Two flat steel links slide one above the other in a switch drive, and this part keeps them on course at one edge. Datum: the front face of the frame plate that carries it.
- Frame plate: 2 thick, with a 4.1 hole whose centre is 2.15 outside the links' edge.
- Lower link from 3.35 to 5.35 above the datum, upper link from 5.45 to 7.45. The lower one needs support from beneath.
- Each link slides 12 along its edge, in about 10 ms, several times a month.
- A jammed link can press sideways with 60 N.
- Behind the plate there is a recess 6.8 across and 1.1 deep.
- Two in each drive, 6,000 a year.

One small round shape has to do two jobs: a pin beside the links and a ledge under them. Cold heading upsets the ledge from 4 mm wire in two blows without chips, and C10C is soft enough to rivet afterwards.

The collar is 7 across and 3.15 high. It ends 0.2 below the lower link and reaches 1.35 under its edge. The 4 mm pin stands 0.15 off both links and rises to 9.5; its tapered tip begins at 8.5, above the upper link, and leads the links in.

The tail passes through the plate and is riveted to a head 5.8 x 0.8, which fits the recess. With 60 N on the upper link, 3.3 above the collar, the pin sees 60 x 3.3 / 6.3, about 31 MPa.

The model, in OpenSCAD:

```openscad
// Link guide stud. Riveted into the rear plate; the links lie on its collar and run along its pin

$fn = 96;

FLOOR = 8;
FRAME_T = 2;
FRAME_IN = FLOOR + FRAME_T;
LINK_LEVEL = 15.4;
LINK_T = 2;
LINK_BED = LINK_LEVEL - LINK_T - 0.25;
GUIDE_D = 4;
GUIDE_COLLAR = 7;
GUIDE_L = 9.5;
GUIDE_HEAD = [5.8, 0.8];
HEAD_R = 0.5;  // rounding of the rivet head

// A quarter circle about (x, y), from +x down to -y.
function quarter(x, y, r, steps = $fn / 4) =
    [for (i = [0:steps]) let (a = -90 * i / steps) [x + r * cos(a), y + r * sin(a)]];

// From the top down to the plate's face, then the tail.
module guide_stud_profile(tail) {
    r = GUIDE_D / 2;
    collar = GUIDE_COLLAR / 2;
    bed = LINK_BED - FRAME_IN;
    polygon(concat(
        [
            [0, GUIDE_L], [r - 0.5, GUIDE_L], [r, GUIDE_L - 1], [r, bed],
            [collar, bed], [collar, 0], [r, 0]
        ],
        tail
    ));
}

module stud() {
    r = GUIDE_D / 2;
    head = GUIDE_HEAD[0];
    high = GUIDE_HEAD[1];
    rotate_extrude()
        guide_stud_profile(concat(
            [[r, -FRAME_T], [head / 2, -FRAME_T]],
            quarter(head / 2 - HEAD_R, -FRAME_T - high + HEAD_R, HEAD_R),
            [[0, -FRAME_T - high]]
        ));
}

stud();
```
